Leaks from a hand-filled water tank must be caught before they reach the electrics under its shelf. From the tank's centre, on the shelf's top face, the tank stands on four screwed legs, 8 mm across and 10 mm high, at x -30 and 50, y ±110; its hose ports and level switch reach forward to y -154, and its sides to x ±73. The shelf ends at x -50 and y ±140, a side panel stands at x 106, and the pan must empty itself into a silicone hose of 6 mm bore that hangs below the shelf. We need 2,000 a year, for clean water at room temperature.

Only 10 mm is free between shelf and tank, and the legs stand in the middle of it. A moulding can go round them, so I choose polypropylene with a 2 mm wall and 1.5° of draft.

The pan is 156 × 330 mm and reaches y -164, 10 mm beyond the port tips, where hoses are most likely to drip. The legs pass through four chimneys with 9 mm bores. These are as high as the rim, so water can't run down the screw holes, and the tank's floor rests on them and holds the pan down without screws of its own.

The outlet sits in the rear right corner at x 70, y 155, behind the shelf's edge, so the shelf needs no hole for it. It is a plain spigot, 6.8 mm across and 4 mm in bore, that reaches 18 mm below the pan's underside and stretches the hose. The floor is level, so a film of water stays behind.

CAD program (FreeCAD, mm):

```python
"""Drip pan. The clean tank's legs pass through its four chimneys, and its floor holds them down."""

import math
import FreeCAD as App
import Part
from FreeCAD import Vector

TANK_DRAFT = 1.5
TANK_LEG = 10
TANK_LEGS = [(x, y) for x in (-30, 50) for y in (-110, 110)]
SPIGOT_D = 6.8
SPIGOT_BORE = 4
PAN = (156, 330)
PAN_AT = (4, 1)
PAN_WALL = 2
PAN_SPIGOT = (70, 155, -18)
Z = Vector(0, 0, 1)


def bosses(d, length, way, places):
    """Moulded bosses, d across at their free end, that widen along way."""
    wide = d / 2 + length * math.tan(math.radians(0.6))
    return [Part.makeCone(d / 2, wide, length, Vector(*p), way) for p in places]


def cored(d, seat, length, way, places):
    """Moulded holes: a straight seat, then a taper."""
    narrow = d / 2 - (length - seat) * math.tan(math.radians(0.55))
    tools = []
    for p in places:
        at = Vector(*p)
        tools.append(Part.makeCylinder(d / 2, seat, at, way))
        tools.append(Part.makeCone(d / 2, narrow, length - seat, at + way * seat, way))
    return tools


def rounded_rectangle(width, depth, radius, z):
    """A wire around PAN_AT, at height z."""
    x, y = width / 2 - radius, depth / 2 - radius
    arcs = []
    for i, (cx, cy) in enumerate([(x, y), (-x, y), (-x, -y), (x, -y)]):
        centre = Vector(PAN_AT[0] + cx, PAN_AT[1] + cy, z)
        arcs.append(Part.makeCircle(radius, centre, Z, 90 * i, 90 * (i + 1)))
    edges = []
    for arc, following in zip(arcs, arcs[1:] + arcs[:1]):
        edges += [arc, Part.makeLine(arc.Vertexes[-1].Point, following.Vertexes[0].Point)]
    return Part.Wire(edges)


def pan_body(inset):
    width, depth, radius = PAN[0] - 2 * inset, PAN[1] - 2 * inset, 8 - inset
    draft = (TANK_LEG - inset) * math.tan(math.radians(TANK_DRAFT))
    top = rounded_rectangle(width, depth, radius, TANK_LEG)
    bottom = rounded_rectangle(width - 2 * draft, depth - 2 * draft, radius - draft, inset)
    body = Part.makeLoft([bottom, top], True, True)
    return body.makeFillet(3 - inset, [e for e in body.Edges if e.CenterOfMass.z < inset + 0.01])


pan = pan_body(0)
pan = pan.fuse(bosses(SPIGOT_D, 1 - PAN_SPIGOT[2], Z, [PAN_SPIGOT]))
pan = pan.cut(pan_body(PAN_WALL))
pan = pan.fuse(bosses(12.5, TANK_LEG - 1, -Z, [(*p, TANK_LEG) for p in TANK_LEGS]))
pan = pan.cut(cored(9, 1, TANK_LEG, Z, [(*p, 0) for p in TANK_LEGS]))
pan = pan.cut(cored(SPIGOT_BORE, 1, PAN_WALL - PAN_SPIGOT[2], Z, [PAN_SPIGOT]))

result = pan.removeSplitter()
Part.show(result)
```
